Two lead-acid batteries stand side by side in a delivery robot. We need whatever holds them down from above, 150 sets a year.

The datum is the middle of the pair, on their flat tops. Together they measure 154.5 mm across and 181 mm front to back. Upright M6 rods stand 94.25 mm to either side, with lock nuts. The terminals lie in wells that begin 66 mm behind the datum; keep metal away from them. The next deck is 30 mm above the batteries, and the nuts, 7 mm high, must also fit below it.

In a van the batteries may jump with three times their weight, 365 N in all. The part comes out through an opening 230 mm wide whenever batteries are changed.

A flat strip across both batteries does this with two nuts. I cut it from 4.76 mm S235, 210 x 24 mm, with two 6.6 mm holes for the rods. It passes the 230 mm opening, and with its nuts it uses 12 of the 30 mm above the batteries.

If both batteries push up with 365 N, the bending moment in the middle is about 10 N m. The strip's section modulus is 24 x 4.76² / 6 = 91 mm³, so the stress is about 112 MPa, half of what S235 stands.

At 24 mm wide it stays more than 50 mm from the terminal wells, so it can't bridge them once in place. The corners have 6 mm radii for the fitter's hands, and the whole bar is powder-coated.

The part in build123d (millimetres):

```python
"""Battery bar."""

from build123d import *

SIDES = (1, -1)  # left, right
CLEAR = {3: 3.4, 4: 4.5, 5: 5.5, 6: 6.6, 8: 9}  # clearance holes
THICK = 4.76
BATTERY, BATTERY_X, BATTERY_Y = (77, 181, 167), 38.75, 120  # the standard 12 V 18 to 22 Ah block; the pair's middle is 120 behind the robot's
POCKET_PLAY = 2
POCKET = (BATTERY_X + BATTERY[0] / 2 + POCKET_PLAY, BATTERY[1] / 2 + POCKET_PLAY)  # from the pair's middle to the brackets that keep the batteries from sliding, sideways and lengthwise
BATTERY_BAR = (210, 24)
STOP_SCREWS = (45, 15)
ROD_X = POCKET[0] + STOP_SCREWS[1]


def discs(d, places):
    """Circles for a pattern of holes."""
    return [Face(Wire.make_circle(d / 2, Plane((x, y, 0)))) for x, y in places]


RODS = [(s * ROD_X, BATTERY_Y) for s in SIDES]

with BuildPart() as bar:
    with BuildSketch():
        RectangleRounded(*BATTERY_BAR, 6)
        add(discs(CLEAR[6], [(x, 0) for x, _ in RODS]), mode=Mode.SUBTRACT)
    extrude(amount=THICK)

result = bar.part
```
